At the centre of a cryopump's inlet baffle, one piece must stop radiation and freeze water vapour while other gas flows round it.

- Datum: pump axis, and the lower edge of two crossed support bars as z 0. The inlet lies below.
- Bars: 6.35 mm thick. Each has teeth reaching 5.5 mm below z 0. Their sloping edges fit a cone at 60 degrees to the horizontal, of 10 mm radius at z 0. They carry the part.
- Surrounding louvre: inner edge at 9.7 mm radius, z -17; its wall rises at 60 degrees to 22 mm radius at z 0.
- Seen along the axis, that louvre's opening must be covered.
- Works at 65 to 80 K in high vacuum, cooled only through the bars. 600 a year.

The part is a small cup that opens towards the bars. It is spun from 0.76 mm OFHC copper, which carries heat to the bars well, and nickel plated.

Its wall follows the teeth, to which it is soldered: 60 degrees, up to an inside radius of 10 mm. The sheet's thickness brings the rim to 10.7 mm, so it covers the 9.7 mm opening by 1 mm all round. The neighbour's wall is parallel, and about 9.6 mm stays open for gas between them.

The inside depth is 7 mm. Carried down 17 mm like its neighbour, a 60 degree wall would shrink to 0.2 mm radius, practically a point. At 7 mm there is a flat floor to hold against the mandrel, and the 5.5 mm teeth clear it by 1.5 mm. The corner has a 2 mm radius for spinning.

The part in OpenSCAD (millimetres):

```openscad
// Louvre cap, the way up that it is fitted. Here z 0 is the inside of its floor, 7 mm below the bars' lower edge.

$fn = 96;

LOUVRE_RIMS = [10, 22, 34, 46, 58, 70];  // inside radii at the top of the baffle's louvres, from the middle out; the first is this part's
LOUVRE_SLOPE = 60;
LOUVRE_H = 17;
LOUVRE_CAP_H = 7;
LOUVRE_LIP = 2.5;
LOUVRE_CORNER = 2;
SHEET_T = 0.76;
LOUVRE_RUN = 1 / tan(LOUVRE_SLOPE);
CORNER_STEPS = 16;

index = 0;

// The line of a spinning, in (r, z), at a distance out from its inside.
function louvre_line(index, out = 0) =
    let (
        rim = LOUVRE_RIMS[index],
        height = index > 0 ? LOUVRE_H : LOUVRE_CAP_H,
        throat = rim - height * LOUVRE_RUN,
        start = index > 0 ? throat - LOUVRE_LIP : 0,
        corner_r = throat - LOUVRE_CORNER * tan(LOUVRE_SLOPE / 2),
        radius = LOUVRE_CORNER + out
    )
    concat(
        [[start, -out]],
        [for (i = [0 : CORNER_STEPS])
            let (a = -90 + LOUVRE_SLOPE * i / CORNER_STEPS)
            [corner_r + radius * cos(a), LOUVRE_CORNER + radius * sin(a)]],
        [[rim + out * sin(LOUVRE_SLOPE), height - out * cos(LOUVRE_SLOPE)]]
    );

module spun(index, thickness) {
    inside = louvre_line(index);
    outside = louvre_line(index, thickness);
    rotate_extrude()
        polygon(concat(
            outside,
            [for (i = [len(inside) - 1 : -1 : 0]) inside[i]]
        ));
}

spun(index, SHEET_T);
```
